The elbow of a wafer robot turns on this part. It hangs under the upper link, reaches down into the lower one, and is driven there by a belt. Depths are from its top face, which lies against the upper link.

- Upper link: locating bore 56 mm, four M3 threads at radius 23 mm (70°, 140°, 220°, 290°), 3 mm dowel at 180°.
- Lower link: its top is 11 mm down, and its roof has a 29.5 mm hole from there to 16 mm.
- Belt: 3GT, 9 mm wide, middle 35.7 mm down, pulling up to 101 N. It comes from a fixed 52-tooth pulley, and the elbow must turn twice as far as the shoulder.
- A fixed 10 mm post runs through the middle, for flanged ball bearings 10 x 19 x 5 mm (flange 21 x 1 mm). The lower one's flange clamps a disc, 28 mm across and 0.76 mm thick, against this part's lower end: the belt's lower flange.
- Static charge from the wafer's blade leaks from the upper link through this part to the bearings, so its seats for screws and bearings must be bare metal.
- Tilting moment: 1.4 N m.
- 200 a year.

Twice the motion from 52 teeth takes 26. That is also about the smallest pulley that holds a 19 mm bearing: 1.4 mm of wall remains under the grooves, where 24 teeth would leave 0.4 mm. So the lower bearing sits inside the teeth, close to the belt's pull, and the other sits at the top. Their centres are 37 mm apart, and the tilt loads them with 1.4 / 0.037 = 38 N.

One reamed bore carries both bearings, and the teeth are drilled and milled about it, so they run true. The part is turned from 6061-T6 and hard anodised for the teeth's sake. The bore and the screws' seats are masked, so that they keep their size and conduct.

Above the teeth a neck of 21.4 mm lets the drill run out. The 28 mm barrel behind it is the belt's upper flange, and passes the roof's hole with 0.75 mm all round. The top flange is 5.5 mm thick, with its screw heads sunk from below, so it stays 5.5 mm clear of the lower link.

CAD program (FreeCAD, mm):

```python
"""Elbow hub. The lower bearing lies inside its teeth, right under the belt.

z = 0 is the toothed lower end; the top face, from which the brief's depths count, is at z = 40.7.
"""

import math
import FreeCAD as App
import Part
from FreeCAD import Vector

FIT = 0.04  # clearance of a spigot, off the shaft
DOWEL_D = 3
DOWEL_TIGHT = DOWEL_D - 0.02
CLEAR = {2: 2.4, 2.5: 2.9, 3: 3.4, 4: 4.5, 5: 5.5}
COUNTERBORE = {3: (6, 3.2), 4: (8, 4.2)}  # diameter, depth


def polar(r, angle, about=(0, 0)):
    return about[0] + r * math.cos(math.radians(angle)), about[1] + r * math.sin(math.radians(angle))


def direction(a, b):
    """The direction from a to b."""
    return math.degrees(math.atan2(b[1] - a[1], b[0] - a[0]))


def height(steps, count=None):
    """Length of the first count steps of a turned piece."""
    return sum(step[-1] for step in steps[:count])


TOOTH = dict(line=0.381, groove=1.8, sunk=0.25, mouth=3.175 / 2, tip=0.25)
BLANK = 2.4  # with no form hob, the 3GT grooves are drilled in a blank so much over the tips, then rim and mouths are milled
COARSE = 3
ELBOW_TEETH = 26


def pitch_radius(teeth):
    return teeth * COARSE / (2 * math.pi)


def tip_diameter(teeth):
    return 2 * (pitch_radius(teeth) - TOOTH["line"])


def blank_diameter(teeth):
    return round(tip_diameter(teeth) + BLANK, 1)


def tooth_form(teeth):
    """How far a groove's centre and its mouth's centre lie from the axis, and the angle from the groove to where a tip's round ends."""
    form, tip = TOOTH, tip_diameter(teeth) / 2
    groove, inner = tip - form["sunk"], tip - form["tip"]
    mouth = groove + math.sqrt(form["mouth"] ** 2 - (form["groove"] / 2) ** 2)
    return groove, mouth, math.degrees(math.acos((inner ** 2 + mouth ** 2 - (form["mouth"] + form["tip"]) ** 2) / (2 * inner * mouth)))


NECK = 1.1  # beside a pulley, for the drill to run out; the shoulder behind it is the belt's flange
F6800 = (10, 19, 5, 12.9, 21)
ARM_FACE = 10.2
ELBOW_FLANGE = 56
ELBOW_R = 23
ELBOW_ANGLES = (70, 140, 220, 290)
HUB_D = 28
ELBOW_SCREWS, HUB_DOWEL = [polar(ELBOW_R, a) for a in ELBOW_ANGLES], (-ELBOW_R, 0)
ARM_EDGE = 0.3
HUB_RECESS = (22, 1.5)
ELBOW_HUB = [(blank_diameter(ELBOW_TEETH), ARM_FACE), (21.4, NECK), (HUB_D, 23.9), (ELBOW_FLANGE - FIT, 5.5)], [(F6800[1], 39.2), HUB_RECESS]


def drilled(place, d, depth, wide=None):
    """A hole up from a place on a face that looks down; wide: (diameter, depth) of its counterbore."""
    hole = Part.makeCylinder(d / 2, depth, place)
    if wide:
        hole = hole.fuse(Part.makeCylinder(wide[0] / 2, wide[1], place))
    return hole


def sunk(place, d, depth):
    """A counterbored hole for a socket cap screw."""
    return drilled(place, CLEAR[d], depth, COUNTERBORE[d])


def profile(steps, bore, edge):
    """Points (radius, z) along turned steps, with a lead-in on every square outside corner."""
    points, z = [], 0
    for step in steps:
        points += [p for p in ((step[0] / 2, z), (step[-2] / 2, z + step[-1])) if p not in points]
        z += step[-1]
    inward = 1 if bore else -1
    ends = [(points[0][0] + 3 * inward, 0), *points, (points[-1][0] + 3 * inward, z)]
    out = []
    for a, p, b in zip(ends, ends[1:], ends[2:]):
        face, side = (a, b) if a[1] == p[1] else (b, a)
        if face[1] == p[1] and side[0] == p[0] and (face[0] - p[0]) * inward > 0:
            c = min(edge, 0.4 * abs(face[0] - p[0]), 0.3 * abs(side[1] - p[1]))
            pair = [(p[0] + inward * c, p[1]), (p[0], p[1] + math.copysign(c, side[1] - p[1]))]
            out += pair if face is a else pair[::-1]
        else:
            out.append(p)
    return out


def turned(outside, bore, edge):
    """A turned piece, its half section revolved about z."""
    section = profile(outside, False, edge) + profile(bore, True, edge)[::-1]
    points = [Vector(r, 0, z) for r, z in section]
    face = Part.Face(Part.makePolygon(points + points[:1]))
    return face.revolve(Vector(0, 0, 0), Vector(0, 0, 1), 360)


def arc(a, b, centre):
    """The shorter arc from a to b about a centre."""
    a, b, centre = Vector(*a), Vector(*b), Vector(*centre)
    middle = (a + b) * 0.5 - centre
    middle = centre + middle * ((a - centre).Length / middle.Length)
    return Part.Arc(a, middle, b).toShape()


def toothed(teeth):
    """A pulley in plan, its first groove on +x: round grooves, with flared mouths and rounded tips."""
    form, tip = TOOTH, tip_diameter(teeth) / 2
    groove, mouth, angle = tooth_form(teeth)
    r, centre = form["groove"] / 2, polar(tip - form["tip"], angle)
    lip = polar(form["tip"], direction(centre, (mouth, 0)), centre)
    flare = arc((groove, r), lip, (mouth, 0))
    rounded = arc(lip, polar(tip, angle), centre)
    tooth = [
        rounded.mirror(Vector(0, 0, 0), Vector(0, 1, 0)),
        flare.mirror(Vector(0, 0, 0), Vector(0, 1, 0)),
        Part.Arc(Vector(groove, -r, 0), Vector(groove - r, 0, 0), Vector(groove, r, 0)).toShape(),
        flare,
        rounded,
        arc(polar(tip, angle), polar(tip, 360 / teeth - angle), (0, 0)),
    ]
    edges = [e.rotated(Vector(0, 0, 0), Vector(0, 0, 1), i * 360 / teeth) for i in range(teeth) for e in tooth]
    return Part.Face(Part.Wire(edges))


def tooth_waste(teeth, width):
    """What is cut from a pulley's blank."""
    blank = Part.makeCylinder(blank_diameter(teeth) / 2 + 1, width)
    return blank.cut(toothed(teeth).extrude(Vector(0, 0, width)))


hub = turned(*ELBOW_HUB, ARM_EDGE)
hub = hub.cut(tooth_waste(ELBOW_TEETH, ARM_FACE))
flange_z, flange_h = height(ELBOW_HUB[0], 3), ELBOW_HUB[0][3][1]
for x, y in ELBOW_SCREWS:
    hub = hub.cut(sunk(Vector(x, y, flange_z), 3, flange_h))
hub = hub.cut(drilled(Vector(*HUB_DOWEL, flange_z), DOWEL_TIGHT, flange_h))

result = hub
Part.show(result)
```
